Two flat pads heat the floor of a vacuum drying oven, 240 W each at 220 V. This part is the resistance winding in one pad; 1,600 a year. Positions in mm from the pad's centre, with the terminals at the x −190 end.
- It is wound on a mica card 0.5 thick, which will be notched to suit it.
- Room: a window 370 × 90 and 1.0 high between mica sheets. A tongue 17 wide fills the window's middle from x −176.5 to 151.
- Two nickel terminals at x −181 have flat feet, 0.75 high, from y 4.5 to 44 on either side. The ends are joined to these.
- The heat should spread evenly over both halves of the pad.
- The wire may reach 475 °C (estimated), in air, switched on and off for years.

At 220 V, 240 W needs 220² / 240 = 202 Ω. FeCrAl has a high resistivity and barely oxidises at 475 °C, so a short, bare wire will do.

I choose 0.25 mm wire, which takes 6.97 m. Its surface then gives off 240 W / 55 cm² = 4.4 W/cm². With 0.2 mm wire the length would be 4.5 m and the load 8.6 W/cm², so it would run hotter. Two layers of 0.25 mm and the 0.5 mm card just fill the 1.0 mm of height.

The wire runs out over the card and back under it, five turns on each side of the tongue, 310 mm long. Four turns would have to be 388 mm long, more than the window. The 6 mm pitch spreads them from 11 to 41 mm off the middle, clear of tongue and frame.

Each end lies 20 mm along a terminal's foot, which leaves room for spot welds. The wire is bent to a 0.3 mm radius round the card's edges.

The model, in CadQuery:

```python
"""Bottom heater element."""

import math
import cadquery as cq

VOLTS, RESISTIVITY = 220, 1.42e-3  # ohm mm, FeCrAl 25/5
LONG_PAD = 380
SHORT_PAD = 320
MICA_T = 0.5
MICA_RIM = 5
WIRE_D = 0.25
WRAP_R = 0.3
TAG_T, MICA_FRAME_T = MICA_T + WIRE_D, MICA_T + 2 * WIRE_D
ZONES = {  # a pad's length and watts, and the turns on each arm of its card with their pitch
    "Top": (LONG_PAD, 110, 11, 2.8), "Bottom": (LONG_PAD, 240, 5, 6), "Side": (SHORT_PAD, 175, 8, 3.8), "Back": (SHORT_PAD, 100, 14, 2.1),
}
WIRE_LANE, WIRE_LAP, CARD_NOTCH, CARD_PLAY = 11, 20, (0.8, 1.5), 0.3
TAG_IN = 9


def winding(zone):
    """The floors of a card's near and far notches (x), and its rows of notches (y) from the edge inward. The turns are as long as the pad's watts ask."""
    length, watts, turns, pitch = ZONES[zone]
    wire = VOLTS ** 2 / watts * math.pi * WIRE_D ** 2 / 4 / RESISTIVITY
    far = length / 2 - MICA_RIM - CARD_PLAY - CARD_NOTCH[1]
    tail = far + length / 2 - TAG_IN + WIRE_LANE
    span = round((wire / 2 - tail) / (2 * turns) - TAG_T - (math.pi - 2) * WRAP_R)
    return far - span, far, [WIRE_LANE + k * pitch for k in range(turns, -1, -1)]


def element_corners(zone):
    """From one tag out over the card and back under it, turn by turn; round the middle tooth; and so along the other arm to the second tag."""
    near, far, rows = winding(zone)
    half = [(x, y) for y in rows for x in (near - WRAP_R, far + WRAP_R)][1:]
    wraps, levels = half + [(x, -y) for x, y in half[::-1]], (MICA_FRAME_T - WIRE_D / 2, WIRE_D / 2)
    start, finish = ([cq.Vector(TAG_IN - ZONES[zone][0] / 2, s * y, levels[0]) for y in (rows[0] - WIRE_LAP, rows[0])[::s]] for s in (1, -1))
    return [*start, *(cq.Vector(x, y, z) for k, (x, y) in enumerate(wraps) for z in levels[::(-1) ** k]), *finish]


zone = "Bottom"

corners = element_corners(zone)
ways = [(b - a).normalized() for a, b in zip(corners, corners[1:])]

edges = []
here = corners[0]
for corner, before, behind in zip(corners[1:], ways, ways[1:]):
    bend, after = corner - before * WRAP_R, corner + behind * WRAP_R
    edges += [cq.Edge.makeLine(here, bend), cq.Edge.makeTangentArc(bend, before, after)]
    here = after
edges.append(cq.Edge.makeLine(here, corners[-1]))
path = cq.Workplane(obj=cq.Wire.assembleEdges(edges))

result = (
    cq.Workplane(cq.Plane(origin=corners[0], normal=ways[0]))
    .circle(WIRE_D / 2)
    .sweep(path)
)
```
